- A navy mark, the house colour, low on each flank of a white robot
- Lies on a flat, painted aluminium cover. Datum: the cover's vertical centre line, and the floor.
- The cover's top edge is 215 mm up.
- Screw washers of 12 mm sit 190 mm either side, 165 mm up, and must stay accessible.
- Sensor openings begin 228 mm either side and reach 178 mm up.
- No load but wiping with disinfectant and the odd brush from a trolley
- One on each side of the robot, 600 a year

With no load to carry, this piece only has to keep its colour and stay on. I choose ABS sheet coloured right through, so a scratch doesn't show white. At 1.5 mm it stands little proud of the cover. It is cut out on a router, as a laser would melt the edge of ABS and give off toxic fumes. It is bonded on, so the cover needs no extra holes.

The outline is a trapezoid, 332 mm long at the top and 276 mm at the bottom, between 175 and 207 mm above the floor. That leaves 8 mm to the cover's top edge and 4 mm above the level of the screw washers, so the cover can be taken off with the trim in place. Its ends stay over 60 mm from the sensor openings.

It is symmetrical about the centre line, so one piece fits both flanks. The corners have a 2 mm radius, which leaves no sharp point for a cloth to catch.

The part in build123d (millimetres):

```python
"""Side trim."""

from functools import cache
from build123d import *

TRIM_Y0, TRIM_Y1, TRIM_Z0, TRIM_Z1, TRIM_T = 138, 166, 175, 207, 1.5


def mirrored(half):
    """The corners of an outline that is symmetric about its second axis."""
    return [*half, *((-u, v) for u, v in reversed(half))]


@cache
def make_side_trim():
    with BuildPart() as trim:
        with BuildSketch() as outline:
            Polygon(*mirrored([(TRIM_Y0, TRIM_Z0), (TRIM_Y1, TRIM_Z1)]), align=None)
            fillet(outline.vertices(), 2)
        extrude(amount=TRIM_T)
    return trim.part


result = make_side_trim()
```
